In a vacuum line, air from a wafer chuck can carry drops of photoresist and solvent. It enters a small trap through the ceiling and leaves through a 4 mm port in the same ceiling, 8.4 mm from the inlet's axis, toward a valve and a sensor that must stay dry. We need something that leads the incoming air well away from that port, at least 25 mm down.

The ceiling is the datum. The inlet there is an M5 × 0.5 hole with 9 mm of thread, drilled 14.5 deep; the air comes in from its side 12 mm up, through a 4 mm hole that must stay open. The trap is a round room, 23 mm across, its axis 4.2 mm from the inlet's; its floor is 83 mm down. Liquid may collect up to 45 mm below the ceiling. Vacuum is up to 85 kPa below atmosphere. 200 a year.

A plain tube does this: air leaves it 32 mm below the ceiling, has to turn back up, and drops its liquid on the way. That end is still 13 mm above the highest liquid.

I cut it from drawn 316L tube, 6 mm outside with a 3 mm bore, which resist and solvents don't attack. The whole piece is 40 mm long. Its upper 8 mm are turned down for the M5 × 0.5 thread, so the end stays 2 mm below the side hole's edge and leaves it open.

The fine thread matters because the tube is hollow. Its root leaves about 0.7 mm of wall round the bore, where a coarse M5 would leave 0.5. A short undercut beside the shoulder lets the tube screw up tight against the ceiling. The 6 mm body keeps 4 mm from the trap's wall, so drops can fall freely.

The model, in CadQuery:

```python
"""Dip tube."""

import cadquery as cq

M5_FINE = (5, 0.5, 9, 4.5, 14.5)
DIP_D, DIP_BORE, DIP_L, DIP_IN, DIP_NECK = 6, 3, 40, 8, (4.3, 1.3)

tube = (
    cq.Workplane("XY", origin=(0, 0, DIP_IN - DIP_L))
    .circle(DIP_D / 2)
    .extrude(DIP_L - DIP_IN)
    .faces(">Z")
    .workplane()
    .circle(DIP_NECK[0] / 2)
    .extrude(DIP_NECK[1])
    .faces(">Z")
    .workplane()
    .circle(M5_FINE[0] / 2)
    .extrude(DIP_IN - DIP_NECK[1])
    .faces(">Z")
    .edges()
    .chamfer(0.3)
    .faces(">Z")
    .workplane()
    .hole(DIP_BORE)
)

result = tube
```
